Under a heat plate lies a foil heater that must stay pressed flat. This soft part does that, holds heat in and seals the plate's edge against spills. Origin at the centre of the plate's underside, z up, in mm.

- Plate: 78 × 47.5. Foil: 73 × 42.5 × 0.3, up to 130 °C.
- A rigid plate below, its top at z = -3, backs this part.
- A collar round the plate ends at z = -0.3; its rim is 83.7 × 53.2 outside. Liquid comes down between plate and collar.
- Four posts, 6.6 across, pass at (±32, ±16.5).
- In the middle, keep clear a thermal cut-out at (0, -8.5), 32 long and 20.2 wide; a sensor, 6.4 across, at (-4, 6); and heater leads at (5, 8.5), 6 × 3.
- 3,000 a year.

One soft sheet can press, insulate and seal, if it keeps its spring at 130 °C. Closed-cell silicone sponge does, and it takes up no liquid. The outline is flat, so a steel-rule die cuts it.

The sheet is 4 mm thick in a 3 mm gap. It is squeezed by a quarter against the bare plate, and by 1.3 mm where the foil lies, so the foil is pressed on over its whole heated area.

The outline is 84 × 53.5 mm, 3 mm beyond the plate all round. It therefore seals twice: on the 2.5 mm of bare plate outside the foil, and on the collar's rim, which presses into it by 1.3 mm. Liquid that runs down between them stops at the pad.

One opening in the middle, 34 mm across at its widest, clears cut-out, sensor and leads together. The posts pass through 7 mm holes with at least 6.5 mm of sponge outside them.

The part in OpenSCAD (millimetres):

```openscad
// Insulating pad, not squeezed. Here z = 0 is its underside; in place its top lies against the heat plate's underside.

$fn = 96;

BLOCK_W = 78;
BLOCK_D = 47.5;
PAD_T = 4;
HEATER_R = 2;
PAD_LAP = 3;  // beyond the plate it seals on the collar's rim, so that a spill stops there
PAD_R = 5;
POST_X = 32;
POST_Y = 16.5;
SPIGOT_HOLE = 7;
OPENING = [[7, -19.5], [17, -13.5], [17, -3.5], [9, 11]];  // right half of the room for cut-out, sensor and leads
POSTS = [for (sx = [-1, 1], sy = [-1, 1]) [sx * POST_X, sy * POST_Y]];

module rounded_rectangle(w, d, r) {
    offset(r = r)
        square([w - 2 * r, d - 2 * r], center = true);
}

module opening() {
    left = [for (i = [len(OPENING) - 1 : -1 : 0]) [-OPENING[i][0], OPENING[i][1]]];
    offset(r = HEATER_R)
        offset(delta = -HEATER_R)
            polygon(concat(OPENING, left));
}

module layer(lap, radius, thickness) {
    linear_extrude(height = thickness)
        difference() {
            rounded_rectangle(BLOCK_W + 2 * lap, BLOCK_D + 2 * lap, radius);
            opening();
            for (p = POSTS)
                translate(p)
                    circle(d = SPIGOT_HOLE);
        }
}

layer(PAD_LAP, PAD_R, PAD_T);
```
